Background: a buoy changes its volume by moving this piston. Below it is oily sea water, above it the dry hull. Heights run down from its top face.

- Bore 180 H8, 368 mm between stops; stroke 300 mm, plus 2 mm clear at each end.
- A bronze nut drives it from above: body 32 × 44 mm long including a flange 55 × 12, sunk flush, with six M5 screws on a 22 mm radius from 30 degrees. Its 20 mm screw passes on downward.
- A closed sheath round the screw joins from below: M36 × 1.5, its shoulder seating at 47 mm.
- Two 16 mm guide rods with M10 studs, 16 mm long, at (±64, 0), slide in bushes up to 320 mm above the piston; a position sensor's M5 rod at (0, −64).
- Thrust 4 kN, peak 6; screw torque 8 N m; speed 5 mm/s.
- No leak to 20 m. Light weight helps.
- Two a year.

The cylinder leaves 368 − 300 − 4 = 64 mm of height, and everything must fit into that. I turn the piston from 6061, with lands, grooves and the nut's seat in one chucking so that they run true, and anodise it.

The body is 179.4 mm, 0.3 mm clear a side. Two guide bands, 37 mm apart, keep metal off the bore. Between them lie two X-rings of 5.33 mm cord in grooves 4.7 mm deep from the bore: 12% squeeze, with room to swell in oil. A wiper near the wet face meets the dirt first.

Four pockets, 44 mm across and 52 mm deep, take out weight from the dry side. They leave a 12 mm floor and 5.3 mm of wall behind the seal grooves.

The guide rods hold the screw's torque, which grows with the thrust to 8 × 6 / 4 = 12 N m at the peak: over 128 mm that is 94 N on each, or 30 N m at its foot. M10 threads 18 mm deep clamp its shoulder with well over the 3.8 kN at which it would tip.

CAD program (FreeCAD, mm):

```python
"""Piston."""

import math
import FreeCAD as App
import Part
from FreeCAD import Vector


def polar(r, angle):
    return r * math.cos(math.radians(angle)), r * math.sin(math.radians(angle))


def around(r, count, start=0):
    return [polar(r, start + 360 * k / count) for k in range(count)]


PITCH = {2.5: 0.45, 3: 0.5, 4: 0.7, 5: 0.8, 6: 1, 8: 1.25, 10: 1.5, 12: 1.75}
CORE = {2.5: 2.05, 3: 2.5, 4: 3.3, 5: 4.2, 6: 5, 8: 6.8, 10: 8.5}  # tap drills
FINE = 1.5  # pitch of the large fine threads
PLAY = 0.1  # added to the nut's diameter for its bore
EDGE = 0.5
BORE = 180
PISTON_H, PISTON_D = 64, 179.4
BAND_GROOVES, BAND_W, BAND_ROOT = (4, 41), 10, 177
PISTON_GLAND = (4.7, 7.1)  # for a sliding 5.33 ring: 12% squeeze, and room to swell in oil
PISTON_GROOVES, WIPER_GROOVE, WIPER_W, WIPER_ROOT = (18.5, 30), 55, 5, 172
PISTON_POCKET_D, PISTON_POCKET_H, PISTON_POCKET_AT = 44, 52, around(58, 4, 45)
SCREW_D = 20
NUT_D, NUT_L, NUT_FLANGE_D, NUT_FLANGE_T, NUT_SCREW_AT, NUT_THREAD = 32, 44, 55, 12, around(22, 6, 30), 10
SHEATH_D = 36
SHEATH_SEAT = 17
SHEATH_THREAD = 14
GUIDE_THREAD = 18
GUIDE_AT = around(64, 2)
POT_AT = (0, -64)
POT_THREAD = 12


def on(points, z):
    """Places on a level face."""
    return [Vector(x, y, z) for x, y in points]


def profile(*corners):
    """The half section of a turned piece, from corners (diameter, z) or (diameter, z, chamfer)."""
    points = []
    for i, c in enumerate(corners):
        corner = Vector(c[0] / 2, 0, c[1])
        if len(c) == 3:
            for d, z, *_ in (corners[i - 1], corners[(i + 1) % len(corners)]):
                side = Vector(d / 2, 0, z) - corner
                points.append(corner + side * (c[2] / side.Length))
        else:
            points.append(corner)
    return Part.Face(Part.makePolygon(points + [points[0]]))


def revolve(section):
    return section.revolve(Vector(0, 0, 0), Vector(0, 0, 1), 360)


def groove(root, z, width):
    """The section of an outside groove that runs up from z (down, for a negative width)."""
    return profile((root, z), (root + 12, z), (root + 12, z + width), (root, z + width))


def drilled(part, d, depth, places):
    for place in places:
        part = part.cut(Part.makeCylinder(d / 2, depth, place, Vector(0, 0, -1)))
    return part


def tapped(part, d, depth, places):
    """Blind threads; the tap drill goes two pitches deeper."""
    part = drilled(part, d, depth, places)
    return drilled(part, CORE[d], depth + 2 * PITCH[d], places)


recess, bore, web, seat = NUT_FLANGE_D + 1, NUT_D + PLAY, SCREW_D + 2, SHEATH_SEAT - PISTON_H
thread_end, core = SHEATH_THREAD - PISTON_H, SHEATH_D - FINE
piston = revolve(profile((PISTON_D, 0, EDGE), (recess, 0, EDGE), (recess, -NUT_FLANGE_T), (bore, -NUT_FLANGE_T, EDGE), (bore, -NUT_L - EDGE), (web, -NUT_L - EDGE), (web, seat),
                         (core, seat), (core, thread_end), (SHEATH_D, thread_end), (SHEATH_D, -PISTON_H), (PISTON_D, -PISTON_H, 1)))
for z in PISTON_GROOVES:
    piston = piston.cut(revolve(groove(BORE - 2 * PISTON_GLAND[0], -z, -PISTON_GLAND[1])))
for z in BAND_GROOVES:
    piston = piston.cut(revolve(groove(BAND_ROOT, -z, -BAND_W)))
piston = piston.cut(revolve(groove(WIPER_ROOT, -WIPER_GROOVE, -WIPER_W)))
piston = drilled(piston, PISTON_POCKET_D, PISTON_POCKET_H, on(PISTON_POCKET_AT, 0))
piston = tapped(piston, 10, GUIDE_THREAD, on(GUIDE_AT, 0))
piston = tapped(piston, 5, POT_THREAD, on([POT_AT], 0))
piston = tapped(piston, 5, NUT_THREAD, on(NUT_SCREW_AT, -NUT_FLANGE_T))

result = piston
Part.show(result)
```
